A small motor in a hand tool needs cooling air drawn through it from behind and thrown out sideways. Design the fan; 5,000 a year.

All positions run rearward from the rear face of the front bearing. The shaft is 6 mm and knurled from 7 mm on. The bearing's inner ring is at 0 and the shoulder of the shaft's insulation at 13.5. The fan has to fill that distance, because a 20 N forward pull on the shaft goes through it into the inner ring, 10 mm across.

The housing's front wall ends at 1.5, and has a hole of 15.5 diameter. A baffle with an 18 mm eye begins at 19.5. Its eye is the air's way in. Outlet slots lie between 5 and 14 in the top and bottom of the housing. On one side a flat wall stands 12.4 mm from the axis. Rated speed is 10,000 rpm, and dust comes with the air.

The air arrives along the axis and leaves at the rim, so this is a centrifugal fan: a back plate on the bearing side and nine straight radial blades open toward the eye.

It is 22.8 mm across, which leaves 1 mm to the flat wall. The blades end 18 mm from the bearing, about 1.5 mm short of the baffle. They are 4.3 mm long radially and 1 mm thick at the tip, with draft so that they leave the mould in a straight pull. Their roots are rounded 0.6 mm.

The hub is also the spacer. It is 13.5 mm long and 9 mm across, and carries the pull at 20 N / 35 mm² = 0.6 MPa.

Glass-filled PA6 keeps the thin blades stiff, and injection moulding forms the whole fan in one shot. The 5.98 mm bore is pressed over the knurl, so there is no key or screw.

The model, in build123d:

```python
"""Fan. Its back plate lies on z = 0; its hub reaches from the front bearing to the insulation.

z runs rearward, and z = 0 is 5.5 behind the rear face of the front bearing.
BEARING_XS, INSULATION_X and FAN_X are counted from the front end of the tool.
"""

import math
from build123d import *

BARREL_R = 26.5
DRAFT = 0.6
BEARING_XS = (64, 156)
BEARING_W = 6
INSULATION_X = 83.5
FAN_X = 75.5
FAN_L = 12.5
FAN_R = 11.4
FAN_BLADES = 9
FAN_BLADE_W = 4.3
FAN_T = 1.2
FAN_BORE = 5.98
FAN_HUB_D = 9
LOW = (Align.CENTER, Align.CENTER, Align.MIN)


def rib(x, y, long, wide, tip=0, root=BARREL_R + 1, draft=DRAFT):
    """A drafted block of that size at its tip, which grows toward its root."""
    grow = 2 * abs(root - tip) * math.tan(math.radians(draft))
    with BuildPart() as block:
        with BuildSketch(Plane.XY.offset(root)):
            with Locations((x, y)):
                Rectangle(long + grow, wide + grow)
        extrude(amount=tip - root, taper=draft)
    return block.part


def post(x, y, d, tip=0, root=BARREL_R + 1):
    """A drafted round post of that size at its tip."""
    way = Plane((x, y, tip), z_dir=(0, 0, root - tip))
    return Solid.make_cone(d / 2, d / 2 + abs(root - tip) * math.tan(math.radians(DRAFT)), abs(root - tip), way)


with BuildPart() as fan:
    Cylinder(FAN_R, FAN_T + 0.2, align=LOW)
    with PolarLocations(FAN_R - 1 - FAN_BLADE_W / 2, FAN_BLADES):
        add(rib(0, 0, FAN_BLADE_W, FAN_T - 0.2, FAN_L, 0))
    add([post(0, 0, FAN_HUB_D, x - FAN_X, 0) for x in (BEARING_XS[0] + BEARING_W, INSULATION_X)])
    plate = fan.faces().filter_by(Plane.XY).sort_by(SortBy.AREA)[-2:]
    fillet([edge for side in plate for root in side.inner_wires() for edge in root.edges()], FAN_T / 2)
    Cylinder(FAN_BORE / 2, 2 * FAN_L, mode=Mode.SUBTRACT)

result = fan.part
```
